Batteries in a vehicle's hull need a cover that also seats a 22 kg electronics box, and comes off after it. Heights are from the ground, x runs rearward. The hull's flanges lie 166 to 212 mm from the centre plane, tops at 427 mm. M6 screws rise through them into the box at x −190, 40 and 400, 194 mm out. The box floor sits at 430 mm, from x −258 to 445, 422 mm wide.

Under that floor are screw heads 9.5 mm across and 2.8 mm high, at x −205, −5, 205 and 395, 150 mm out. A cable entry, 30 × 196 mm, lies at x 175, with its screws 115 mm out. Drains are on the centre line at x −240 and 425. The hull's tail plate faces rear at x 444, with M4 threads at height 326 (0, ±85, ±170 mm across) and 415 (±90). Rain and mud; three a year.

The box's side walls stand over the hull's flanges, so they carry its weight and the cover needn't be a beam. A 3 mm sheet of 5052-H32 fills the gap between flange and floor. It is clamped there by the box's own six screws, so it needs no others along the flanges.

The sheet is 424 mm wide, flush with the flanges. At the rear it folds down 118 mm over the tail plate, so water runs off outside, and seven clearance holes meet the plate's threads.

The screw heads under the box would hold it off the deck. Eight 16 mm holes let them sink into the 3 mm thickness. A 56 × 248 mm opening clears the cable entry and the heads of its screws. Two 10 mm holes pass the box's drain water on.

All openings are laser-cut before the single bend. The edges are brushed round, because hands lift the deck there, and the metal stays bare.

The model, in FreeCAD:

```python
"""Deck."""

import math

import FreeCAD as App
import Part
from FreeCAD import Vector

SIDES = -1, 1
CLEAR = {3: 3.4, 4: 4.5, 5: 5.5, 6: 6.6, 8: 9, 10: 11, 12: 12.5, 16: 16.5, 22: 22.5}
DECK_Z, DECK_T, DECK_HALF = 430, 3, 212
TAIL_X = 447
TAIL_LIP_Z = 312
TAIL_SCREWS = [*[(85 * k, 326) for k in range(-2, 3)], (-90, 415), (90, 415)]
FLANGE_Y = 194
BOX_SCREW_X = (-190, 40, 400)  # from below, so that box and deck lift off whole above the batteries
ENTRY_X = 175
ENTRY = (30, 196)
ENTRY_SCREW_Y = 115
FLOOR_DRAINS, DRAIN = [(-240, 0), (425, 0)], 5  # the box drains into the hull
BOX_X = (-258, 445)
ISOLATORS = [(x, y) for x in (-205, -5, 205, 395) for y in (-150, 150)]


def holes(d, depth, places, way=Vector(0, 0, 1)):
    """Cylinders that go down from places, against way."""
    return [Part.makeCylinder(d / 2, depth, Vector(*p), -way) for p in places]


def rounded(length, width, radius):
    x, y = length / 2 - radius, width / 2 - radius
    arcs = []
    for k, (cx, cy) in enumerate([(x, y), (-x, y), (-x, -y), (x, -y)]):
        circle = Part.Circle(Vector(cx, cy, 0), Vector(0, 0, 1), radius)
        arcs.append(Part.ArcOfCircle(circle, k * math.pi / 2, (k + 1) * math.pi / 2))
    edges = []
    for a, b in zip(arcs, arcs[1:] + arcs[:1]):
        edges += [a.toShape(), Part.LineSegment(a.EndPoint, b.StartPoint).toShape()]
    return Part.Face(Part.Wire(edges))


def folded(points, t, r):
    """The section of a sheet folded once, from upright to level: one face runs through points (x, z), the other lies t to their left; r is the inside radius."""
    (x1, z0), (_, z1), (x0, _) = points
    cx, cz = x1 - t - r, z1 - t - r
    c45 = math.cos(math.pi / 4)

    def p(x, z):
        return Vector(x, 0, z)

    def bend(radius):
        return p(cx + radius, cz), p(cx + radius * c45, cz + radius * c45), p(cx, cz + radius)

    outer, inner = bend(r + t), bend(r)
    edges = [
        Part.LineSegment(p(x1, z0), outer[0]),
        Part.Arc(*outer),
        Part.LineSegment(outer[2], p(x0, z1)),
        Part.LineSegment(p(x0, z1), p(x0, z1 - t)),
        Part.LineSegment(p(x0, z1 - t), inner[2]),
        Part.Arc(*inner[::-1]),
        Part.LineSegment(inner[0], p(x1 - t, z0)),
        Part.LineSegment(p(x1 - t, z0), p(x1, z0)),
    ]
    return Part.Face(Part.Wire([e.toShape() for e in edges]))


def along_y(face, y0, y1):
    """Extrudes a face of (x, z)."""
    return face.translated(Vector(0, y0, 0)).extrude(Vector(0, y1 - y0, 0))


def along_z(face, z0, z1):
    return face.translated(Vector(0, 0, z0)).extrude(Vector(0, 0, z1 - z0))


def entry_outline(grow, length=0):
    """The cable entry's outline, larger by grow on every side; length, if given, is its whole length, to take in the screws."""
    return rounded(ENTRY[0] + 2 * grow, length or ENTRY[1] + 2 * grow, 4 + grow / 2)


ENTRY_L = 2 * ENTRY_SCREW_Y + 14

deck = along_y(folded([(TAIL_X, TAIL_LIP_Z), (TAIL_X, DECK_Z), (BOX_X[0], DECK_Z)], DECK_T, DECK_T), -DECK_HALF, DECK_HALF)
cuts = holes(CLEAR[6], DECK_T, [(x, s * FLANGE_Y, DECK_Z) for x in BOX_SCREW_X for s in SIDES])
cuts += holes(16, DECK_T, [(x, y, DECK_Z) for x, y in ISOLATORS])
cuts += holes(2 * DRAIN, DECK_T, [(x, y, DECK_Z) for x, y in FLOOR_DRAINS])
cuts.append(along_z(entry_outline(13, ENTRY_L + 4).translated(Vector(ENTRY_X, 0, 0)), DECK_Z - DECK_T, DECK_Z))
cuts += holes(CLEAR[4], DECK_T, [(TAIL_X, y, z) for y, z in TAIL_SCREWS], Vector(1, 0, 0))

result = deck.cut(cuts)
Part.show(result)
```
